We need 80 small bearings a year for the propeller shafts of a radio-controlled boat, one for each end of each shaft's tube. The shaft is 3 mm ground stainless steel and turns at about 5,800 rpm in grease, with fresh water outside. The brass tube is 6 mm across and bored 5.2 mm for a depth of 8 mm at its end. A nylon washer, 7 mm across and 0.5 mm thick, turns with the shaft against the bearing's outer face and brings the propeller's thrust, ahead at one end of the tube and astern at the other.

The rubbing speed is π × 3 mm × 5,800 / 60, or 0.9 m/s, which is easy for greased phosphor bronze, and bronze stands fresh water. The part is turned from bar and reamed in one go, which keeps bore and body true to each other.

The bore is 3.05 mm, a running gap of 0.05 mm. The body is 5.15 mm across, which leaves a thin film for adhesive in the 5.2 mm seat, and 7 mm long, so it can't touch the bottom before the flange seats. The flange is 8 mm across and 1 mm thick. It covers the whole washer and bears on the tube's end, so thrust goes into the tube and doesn't shear the adhesive. A small taper on the far end starts the body into its seat.

The model, in OpenSCAD:

```openscad
// Tube bush.

$fn = 96;

TUBE_BUSH_D = 5.15;
TUBE_BUSH_BORE = 3.05;
TUBE_BUSH_L = 7;
TUBE_FLANGE_D = 8;
FLANGE_T = 1;

// The flange stands on z = 0 and the body rises from it, with a lead-in.
module bush(bore, d, length, flange_d) {
    top = FLANGE_T + length;
    rotate_extrude()
        polygon([
            [bore / 2, 0],
            [flange_d / 2, 0],
            [flange_d / 2, FLANGE_T],
            [d / 2, FLANGE_T],
            [d / 2, top - 0.6],
            [d / 2 - 0.3, top],
            [bore / 2, top]
        ]);
}

bush(TUBE_BUSH_BORE, TUBE_BUSH_D, TUBE_BUSH_L, TUBE_FLANGE_D);
```
